- Core under one row of magnets in a servo motor's rotor. Two sit end to end on the shaft, each 16 mm long.
- Shaft: 16.03 mm seat with one 3 mm wide key for both cores, its top 9.2 mm from the axis. The front core stops against a 19 mm collar.
- Magnets: eight to a row, 45° apart, 9.6 mm wide and 16 mm long, with a curved underside of 14.22 mm radius. They are glued on and need locating sideways.
- The second row must stand 7.5° round from the first.
- The core carries the magnets' return flux, 1.91 N m at peak, and runs at up to 5000 rpm.
- 40,000 a year, and I'd like a single part number.

The section is the same from end to end and has ribs and a keyway, which a powder press forms in one stroke. The core is therefore sintered steel, and only the bore is turned and reamed, to 16 mm for a 0.03 mm press fit.

The keyway lies 3.75° off the middle of a pole. Turn a core over and it lies 3.75° off the other way, so two equal cores give the 7.5° between rows.

The outside is 28.4 mm. Eight ribs, 1.1 mm wide and 0.6 mm high, stand between the magnets and leave about 0.14 mm a side at their feet.

The keyway reaches radius 9.4, 0.2 mm above the key. That leaves 4.8 mm of iron outside it, about as much as half a magnet's width, so the return flux isn't squeezed. Both mouths of the bore have a 0.5 mm chamfer, since either end may go on first.

The part in FreeCAD (millimetres):

```python
"""Rotor core."""

import FreeCAD as App
import Part
from FreeCAD import Vector

CORE_SEAT_D = 16
CORE_KEY = 3
CORE_KEYWAY = 1.4
CORE_KEY_PLAY = 0.04
SHEETS = 64
SHEET_T = 0.5
STACK_L = SHEETS * SHEET_T
POLES, ROWS, SKEW = 8, 2, 7.5
ROW_L = STACK_L / ROWS
CORE_D = 28.4
CORE_RIB_W = 1.1
CORE_RIB_H = 0.6
CORE_CHAMFER = 0.5

Z_AXIS = Vector(0, 0, 1)


def rounded_bar(x, length, width, radius, angle):
    """A bar as long as the core, from x outwards, with rounded upright edges, turned about the core's axis."""
    bar = Part.makeBox(length, width, ROW_L, Vector(x, -width / 2, 0))
    uprights = [e for e in bar.Edges if e.BoundBox.ZLength > ROW_L / 2]
    return bar.makeFillet(radius, uprights).rotated(Vector(), Z_AXIS, angle)


def core_body(bore):
    """The ribs space the magnets. The keyway lies half the skew off a pole, so a core that is turned over gives the other row."""
    # The seam of the cylinder lies under a rib
    body = Part.makeCylinder(CORE_D / 2, ROW_L).rotated(Vector(), Z_AXIS, 180 / POLES)
    ribs = [
        rounded_bar(CORE_D / 2 - CORE_RIB_H, 2 * CORE_RIB_H, CORE_RIB_W, 0.4, (i + 0.5) * 360 / POLES)
        for i in range(POLES)
    ]
    body = body.multiFuse(ribs).removeSplitter()
    body = body.cut(Part.makeCylinder(bore / 2, ROW_L))
    keyway = rounded_bar(0, CORE_SEAT_D / 2 + CORE_KEYWAY, CORE_KEY + CORE_KEY_PLAY, 0.3, SKEW / 2)
    return body.cut(keyway)


def core_mouths():
    """The lead-in at each end of a core's bore."""
    r = CORE_SEAT_D / 2
    return [
        Part.makeCone(r + CORE_CHAMFER, r, CORE_CHAMFER),
        Part.makeCone(r, r + CORE_CHAMFER, CORE_CHAMFER, Vector(0, 0, ROW_L - CORE_CHAMFER)),
    ]


core = core_body(CORE_SEAT_D)
for mouth in core_mouths():
    core = core.cut(mouth)

result = core.removeSplitter()
Part.show(result)
```
